- Needed: 100,000 a year, one for each folding feeler gauge. It is the blades' pivot and draws the holder's two legs together.
- Heights run from the rear leg's outer face, toward the nut.
- Rear leg: 0 to 0.91 mm, square hole 4.35 mm with R0.5 corners.
- Nine steel blades, 0.02 to 0.10 mm thick: 0.91 to 1.45 mm, round holes 4.15 mm. They must turn freely and never catch, even with the nut one turn slack.
- Front leg: 1.45 to 2.36 mm, round hole 4.6 mm.
- Nut: M4 x 0.7, seated at 2.36 mm, threaded from 3.46 to 6.56 mm, with a 4.6 mm recess below the thread.
- The holder's fold reaches 1.2 mm behind the datum; the gauge should rest level on it.
- Loads: 500 N tension; 0.4 N m at the nut, with no tool to hold the screw.
- Room: 6 mm radius, height up to 8.5 mm.
- Damp hands.

Foils this thin would fall into a thread groove, so the blades need a plain bearing. The shank is 4 mm across and smooth to 2.4 mm. With the nut a turn back, the front leg's inner face is at 1.45 + 0.7 = 2.15 mm, so every blade stays on it. A 0.5 mm long cone then leads any stray blade back from the thread's run-out.

A 4.2 mm square neck keeps the screw from turning. At 0.8 mm high it stays within the rear leg.

The head is 8 mm across and 1.2 mm high, level with the fold. The full thread, from 3.1 to 6.8 mm, spans the nut's. At 500 N its 8.78 mm² carries 57 MPa.

Low-carbon cold-heading steel suits this shape: head and neck are formed in the die, the thread is rolled from a 3.49 mm blank, and nickel plating resists damp hands. The tip is chamfered to start the nut.

The part in CadQuery (millimetres):

```python
"""Pivot screw."""

import cadquery as cq
from math import atan2, cos, radians, sin

FAN = {0.09: 141, 0.08: 123.5, 0.07: 109, 0.06: 92.5, 0.05: 76.5, 0.04: 62, 0.03: 42, 0.02: 24.5, 0.10: 12}
STACK = sum(FAN)
STRIP = 0.91
FLEX_R, SPLAY = 5, 1.1  # past the flat part at the pivot each leg springs outward by so many degrees, in one short arc
LEG = 62.5  # straight from there to the fold
SQUARE_HOLE, SQUARE_R = 4.35, 0.5  # in the rear leg
FOLD_R = (STACK / 2 + (FLEX_R + STRIP) * (1 - cos(radians(SPLAY))) + LEG * sin(radians(SPLAY))) / cos(radians(SPLAY))
THREAD, PITCH = 4, 0.7
SCREW_LENGTH, TIP_CHAMFER, TIP_CROWN = 7.5, 0.5, 0.2
HEAD_D, HEAD_R = 8, 0.4
HEAD_H = FOLD_R - STACK / 2  # level with the fold, so that the set lies flat
NECK, NECK_H = SQUARE_HOLE - 0.15, 0.8  # square: it slips into the rear leg and keeps the screw from turning
JOURNAL = 2.4  # plain shank through the front leg: the blades stay on it with the nut a full turn slack
BLANK_D = 3.49  # rolls to class 6g with its nickel
CONE_H = 0.5  # leads the blades from the thread's run-out on to the journal
THREAD_START = JOURNAL + PITCH

tip = SCREW_LENGTH - TIP_CROWN
tip_r = THREAD / 2 - TIP_CHAMFER
half_angle = atan2(TIP_CROWN, tip_r)  # half the angle of the crown's arc from the axis to its rim
crown_r = tip_r / sin(2 * half_angle)

screw = (
    cq.Workplane("XZ")
    .moveTo(0, -HEAD_H)
    .lineTo(HEAD_D / 2 - HEAD_R, -HEAD_H)
    .tangentArcPoint((HEAD_R, HEAD_R))
    .lineTo(HEAD_D / 2, -HEAD_R)
    .tangentArcPoint((-HEAD_R, HEAD_R))
    .lineTo(THREAD / 2, 0)
    .lineTo(THREAD / 2, JOURNAL)
    .lineTo(BLANK_D / 2, JOURNAL + CONE_H)
    .lineTo(BLANK_D / 2, THREAD_START)
    .lineTo(THREAD / 2, THREAD_START)
    .lineTo(THREAD / 2, tip - TIP_CHAMFER)
    .lineTo(tip_r, tip)
    .threePointArc(
        (crown_r * sin(half_angle), SCREW_LENGTH - crown_r * (1 - cos(half_angle))),
        (0, SCREW_LENGTH),
    )
    .close()
    .revolve(360, (0, 0), (0, 1))
)
neck = (
    cq.Workplane("XY")
    .box(NECK, NECK, NECK_H, centered=(True, True, False))
    .edges("|Z")
    .fillet(SQUARE_R)
)

result = screw.union(neck)
```
